Protects the controller board of an outdoor delivery cart from damp and dust. The board lies on an aluminium shelf among other units. Datum: the board's centre and the shelf's top face.

- Board: 80 x 130 mm, top face at 11.6 mm. Threaded M3 posts at (±35, ±60) rise from it to 31.6 mm.
- Leads leave upward from two rows of plugs at x = ±30, through bought rubber entry strips that each fit a slot of 12 x 100 mm with 2 mm corners.
- Foam tape on the shelf, 6 mm wide and 3 thick, should be squeezed by a third.
- Neighbouring units leave 115 x 160 mm. Cables cross overhead from 42 mm up.
- No load but its own weight and jolts.
- Must come off for service. 150 a year.

A five-sided hood can be folded from one blank, which suits 150 a year. It is laser cut from 1.9 mm 5052-H32, and its four corners are welded shut, because an open corner would let damp past the tape.

The top rests on the four posts, with 3.4 mm holes for M3 screws. Their heads are bedded on sealant, or damp would creep in through the holes. The walls end 2 mm above the shelf. The posts thus set the squeeze on the 3 mm tape, however hard the screws are tightened.

Outside it measures 96 x 146 mm. That leaves 6 mm around the board and stays within the room between the neighbours. Its top is 33.5 mm above the shelf, under the crossing cables.

Both entry slots are in the top, straight over the plugs, so leads need no bend inside. The walls stay unbroken all round.

The part in CadQuery (millimetres):

```python
"""Board cover. The origin is the middle of the top's underside, which rests on the posts 31.6 mm above the shelf."""

from math import sqrt
import cadquery as cq

BOX_T = 1.9
SEAM = 0.4  # gap of a folded corner, which is welded shut and dressed
CLEAR = {3: 3.4, 4: 4.5, 5: 5.5, 6: 6.6, 8: 9, 10: 11}
SIDES = (-1, 1)
TAPE_GAP = 2
BOARD_HOLES = (70, 120)
BOARD_T = 1.6
BOARD_LIFT = 10
PLUG_X = 30
HOOD = (96, 146)
HOOD_LIFT = 20
ENTRY_SLOT = (12, 100)


def bend(plane, side, edge, half_length):
    """Quarter bend with an inside radius of BOX_T, from the top down to a wall whose outside is at edge."""
    r, c = 2 * BOX_T, edge - 2 * BOX_T
    s = sqrt(0.5)
    return (
        cq.Workplane(plane)
        .moveTo(side * c, BOX_T)
        .threePointArc((side * (c + r * s), r * s - BOX_T), (side * edge, -BOX_T))
        .lineTo(side * (edge - BOX_T), -BOX_T)
        .threePointArc((side * (c + BOX_T * s), BOX_T * s - BOX_T), (side * c, 0))
        .close()
        .extrude(half_length, both=True)
    )


rim = TAPE_GAP - BOARD_LIFT - BOARD_T - HOOD_LIFT
x, y = HOOD[0] / 2, HOOD[1] / 2
inset = 2 * BOX_T  # from the sharp corner to the start of a bend
relief = inset + BOX_T  # the bends stop short of the top's corners
lap = BOX_T + SEAM  # a wall that butts against its neighbour's inside

cover = cq.Workplane("XY").box(
    HOOD[0] - 2 * inset, HOOD[1] - 2 * inset, BOX_T, centered=(True, True, False)
)
for side in SIDES:
    cover = cover.union(bend("XZ", side, x, y - relief))
    cover = cover.union(bend("YZ", side, y, x - relief))

# low and high corners of the walls in plan
walls = [
    ((-x, -y), (x, -y + BOX_T)),
    ((x - BOX_T, -y + lap), (x, y)),
    ((-x, y - BOX_T), (x - lap, y)),
    ((-x, -y + lap), (-x + BOX_T, y - lap)),
]
for (x0, y0), (x1, y1) in walls:
    wall = (
        cq.Workplane("XY")
        .box(x1 - x0, y1 - y0, -BOX_T - rim, centered=False)
        .translate((x0, y0, rim))
    )
    cover = cover.union(wall)

slots = (
    cq.Workplane("XY")
    .rarray(2 * PLUG_X, 1, 2, 1)
    .rect(*ENTRY_SLOT)
    .extrude(BOX_T)
    .edges("|Z")
    .fillet(2)
)
holes = cq.Workplane("XY").rarray(*BOARD_HOLES, 2, 2).circle(CLEAR[3] / 2).extrude(BOX_T)
cover = cover.cut(slots).cut(holes)

result = cover
```
